Hair and grit climb the shaft of a sweeping brush, and grease creeps down it. Something has to stop both where the shaft leaves the gear case.

The shaft is acetal, 6.8 mm across at this point, and turns at 125 rpm. It passes through a 7.6 mm hole in a flat chassis wall. The gear case ends in a tube 10.2 mm across outside and 7 mm inside, and its flat end stands 1.7 mm above that wall. The piece lies in this gap. It is dropped on the wall before the case is screwed down, and nobody will see it again.

The motor has little to spare: the brush gets only 12 mN m, so drag must be very small. Two per robot, 200,000 a year.

A lip seal would grip the shaft and eat into 12 mN m, so I use felt. It soaks up creeping grease, stops hair and hardly drags.

The washer is 2 mm thick in a 1.7 mm gap. The tube's end squeezes it by 0.3 mm, which holds it still and closes the way round it. Its bore is 6.8 mm, the size of the shaft, so the fibres touch without clamping. The outside is 14 mm, almost 2 mm beyond the tube all round, so the washer still covers the joint if it is dropped in a little off centre.

A flat ring like this is punched from the roll with a steel-rule die. Both faces are alike, so it can't go in upside down.

CAD program (FreeCAD, mm):

```python
"""Felt washer."""

import FreeCAD as App
import Part
from FreeCAD import Vector

BRUSH_SHAFT_D = 7

washer = Part.makeCylinder(14 / 2, 2)
washer = washer.cut(Part.makeCylinder((BRUSH_SHAFT_D - 0.2) / 2, 4, Vector(0, 0, -1)))

result = washer
Part.show(result)
```
